A servo inside a rover's camera head tilts the head by pushing against the fork's left cheek. This part ties the servo's round horn to that cheek. From the tilt axis: the horn is 19 mm across, with a centring boss 7.9 mm wide and 1.5 mm high, and three M2.5 threads on a 7 mm radius, one of them straight down. The cheek has pockets for those three screws' heads, and one M3 screw 31 mm above the axis that reaches 3 mm past its inner face. The cheek can be set for any thickness of this part up to 4 mm. The head's cover turns round it, so everything must stay within 35.7 mm of the axis. A screw head on the head's left side turns with it, 5 mm across and 19.6 mm from the axis, and stands 1.5 mm past the horn's face into this part's plane; it swings from below the axis round the front to 40° above level. The servo stalls at 0.45 N·m. Indoor use; 20 a year.

The M3 screw has only the part's own thickness to bite in, and that decides the material. In 3.04 mm of steel it gets six threads; in acetal that thin the thread would be far weaker. Even if the tip alone took the servo's stall, the force there is only 450/31 = 15 N.

The arm is a flat laser-cut plate in DC01, zinc-plated. It is broad round the horn, where an 8 mm hole sits on the boss and three 2.9 mm holes take the horn's screws. From there it tapers to 8.4 mm at the tip, which leaves 3 mm to the turning screw head when the camera looks straight up. The tip ends 35 mm from the axis, which leaves 4 mm from the thread's centre to the edge and 0.7 mm of air to the cover. Screw holes and thread are made in a jig, because they set the head's angle on the fork.

The part in CadQuery (millimetres):

```python
"""Tilt arm. Ties the tilt servo's horn to the left cheek."""

import cadquery as cq

CLEAR = {2: 2.4, 2.5: 2.9, 3: 3.4, 4: 4.5, 5: 5.5}
HORN_R = 7
HORN_PILOT = 8
ARM_T = 3.04
ARM_L = 31

arm = (
    cq.Workplane("XZ")
    .polyline([(-15, -11.5), (15, -11.5), (4.2, ARM_L + 4), (-4.2, ARM_L + 4)])
    .close()
    .extrude(ARM_T)
    .edges("|Y and <Z")
    .fillet(11)
    .edges("|Y and >Z")
    .fillet(4)
)

arm = (
    arm.faces("<Y")
    .workplane(origin=(0, 0, 0))
    .hole(HORN_PILOT)
    .polarArray(HORN_R, -90, 360, 3)
    .hole(CLEAR[2.5])
    .pushPoints([(0, ARM_L)])
    .hole(3)
)

result = arm
```
